- Hangs one leg of a 3 kg walking robot from the motor that turns it, and carries the leg's sideways tilt axis.
- Datum: the point where the vertical turning axis crosses the fore-and-aft tilt axis.
- Turning motor: horn face 27 mm above. A slide ring 34 mm across surrounds the horn and bears on this part.
- Tilt motor: horn face 45 mm behind.
- Both horns: 18 mm across, 7.95 mm spigot, eight M2 holes on a 14 mm circle.
- In front: an 8 mm ball bearing. The inner side of its 9.5 mm flange lies 21.5 mm ahead. A cap over it takes two M2 screws, 14 mm apart on a level line.
- Three flat leads pass to the rear, 17.5 mm above the tilt axis, in a grommet for a 10 mm hole.
- Above the tilt axis, the joint and its tied leads sweep a radius of 22.5 mm.
- Peak tilt torque 2.5 N m. Indoor use.
- Two a year.

The tilt torque enters at the rear and must travel forward to the turning axis, so it twists the top of the yoke. In 2 mm 5052 sheet, 34 mm wide, that gives 3 × 2500 / (34 × 2²) = 55 MPa, about half the shear yield. The front leg holds only a bearing and is 20 mm wide.

The part is a laser-cut U, 64.5 mm between its legs. The underside of the top lies 25 mm above the tilt axis, 2.5 mm outside the sweep. The slide ring gets a flat of its own diameter.

All three 8 mm seats are reamed after bending, so that bearing and horn share one line. The front seat has a 0.3 mm lead-in for the bearing. The grommet's hole ends 0.5 mm short of the rear bend, which would distort it, so it is drilled after bending. A 2.4 mm hole also pierces the front bend.

The part in build123d (millimetres):

```python
"""Hip yoke."""

import math
from build123d import *

X, Y, Z = Vector(1, 0, 0), Vector(0, 1, 0), Vector(0, 0, 1)  # the robot's left, back and up
THICK = 2
M2 = 2
M2_CLEAR = 2.4
SERVO_W = 21
SERVO_H = 29
FACE = SERVO_H / 2
NOSE = SERVO_W / 2
HORN_PCD = 14
HORN = FACE + 5  # from a motor's middle to its horn's face; the inside of the front leg lies as far ahead of the turning axis
RING = [(HORN_PCD / 2 * math.cos(math.radians(a)), HORN_PCD / 2 * math.sin(math.radians(a))) for a in range(0, 360, 45)]
DISC_SCREWS = RING[::4]
LEAD_HOLE = 10
BEARING_D = 8
SEAT_D, LEAD_IN = BEARING_D, 0.3  # reamed H7 and countersunk: the bearing slides in by hand, up to its flange
YOKE_W = 20
LEG_RISE = 27
HIP_YOKE_W = 34  # round the yaw horn, where the thrust ring bears, and behind it
HIP_WAY = 17.5  # a leg's leads pass the yoke's rear leg this far above the roll axis
ROLL_Y = NOSE + 0.5 + FACE  # middle of the roll servo
ROLL_HORN = ROLL_Y + HORN
LOW = (Align.CENTER, Align.MIN)


def plane(origin, x, y):
    return Plane(Vector(origin), x_dir=x, z_dir=x.cross(y))


def u_section(on, width, height, t, r=None):
    """A U of sheet, width over its legs: the outside of its base lies on the x axis of the plane."""
    r = r or t
    with BuildSketch(on) as section:
        RectangleRounded(width, 2 * height, r + t, align=LOW)
        with Locations((0, t)):
            RectangleRounded(width - 2 * t, 2 * height, r, align=LOW, mode=Mode.SUBTRACT)
        Rectangle(width, height, align=LOW, mode=Mode.INTERSECT)
    return section.sketch


def circles(on, *groups):
    """Circles on a plane, from groups of (diameter, places)."""
    with BuildSketch(on) as sketch:
        for d, places in groups:
            with Locations(*places):
                Circle(d / 2)
    return sketch.sketch


def outline(points, radius=0):
    """A polygon with rounded corners; a third number gives a corner a radius of its own."""
    area = sum(a[0] * b[1] - a[1] * b[0] for a, b in zip(points, points[1:] + points[:1]))
    with BuildSketch() as sketch:
        Polygon(*[p[:2] for p in points[::1 if area > 0 else -1]], align=None)
        for p in points:
            if r := p[2] if len(p) > 2 else radius:
                fillet(sketch.vertices().sort_by_distance((*p[:2], 0))[0], r)
    return sketch.sketch


def mirrored(half):
    """The points of an outline that is symmetric about y, from those of its right half."""
    return half + [(-p[0], *p[1:]) for p in half[::-1]]


def pivot(centre, tapped=()):
    """Hole groups of a pivot: the centre hole and the ring of eight."""
    return [(centre, [(0, 0)]), (M2_CLEAR, [p for p in RING if p not in tapped])] + [(M2, tapped)] * bool(tapped)


def seat_rims(part):
    """The edges of a piece's reamed seats."""
    return part.edges().filter_by(GeomType.CIRCLE).filter_by(lambda edge: edge.is_closed and abs(2 * edge.radius - SEAT_D) < 0.001)


def horn_seat(screws=RING):
    """Hole groups of a plate that is screwed to a horn."""
    return [(SEAT_D, [(0, 0)]), (M2_CLEAR, screws)]


def crown(rise):
    """Where the small hole enters the crown of a leg yoke's front bend, and the way it goes."""
    inward = (Y - Z).normalized()
    return Vector(0, THICK - HORN, rise - 2 * THICK) - inward * 2 * THICK, inward


back = ROLL_HORN
rise = LEG_RISE
base = horn_seat()
disc = True
marked = True
rear_w = HIP_YOKE_W
rear = [(LEAD_HOLE, [(0, -HIP_WAY)])]

front, half = -HORN - THICK, YOKE_W / 2
with BuildPart() as part:
    extrude(u_section(plane((0, (back - HORN) / 2, rise), Y, -Z), back + HORN + 2 * THICK, rise + half, THICK), rear_w / 2, both=True)
    with BuildSketch(Plane.XZ):
        Circle(half)
        add(outline(mirrored([(half, 0), (rear_w / 2, rise - 3 * THICK), (rear_w / 2, rise)])))
    extrude(amount=2 * back, both=True, mode=Mode.INTERSECT)
    if rear_w > YOKE_W:
        with BuildSketch():
            Circle(rear_w / 2)
            Rectangle(rear_w, back + THICK, align=LOW)
            with Locations((0, front)):
                Rectangle(YOKE_W, -front, align=LOW)
        extrude(amount=2 * rise, both=True, mode=Mode.INTERSECT)
    extrude(circles(plane((0, front, 0), X, -Z), *pivot(SEAT_D, DISC_SCREWS if disc else ())), THICK, mode=Mode.SUBTRACT)
    extrude(circles(plane((0, back, 0), X, -Z), *horn_seat(), *rear), THICK, mode=Mode.SUBTRACT)
    extrude(circles(Plane.XY.offset(rise), *base), -THICK, mode=Mode.SUBTRACT)
    chamfer(seat_rims(part).sort_by(Axis.Y)[0], LEAD_IN)
    if marked:
        mouth, inward = crown(rise)
        extrude(circles(Plane(mouth, x_dir=X, z_dir=inward), (M2_CLEAR, [(0, 0)])), 2 * THICK, both=True, mode=Mode.SUBTRACT)

result = part.part
```
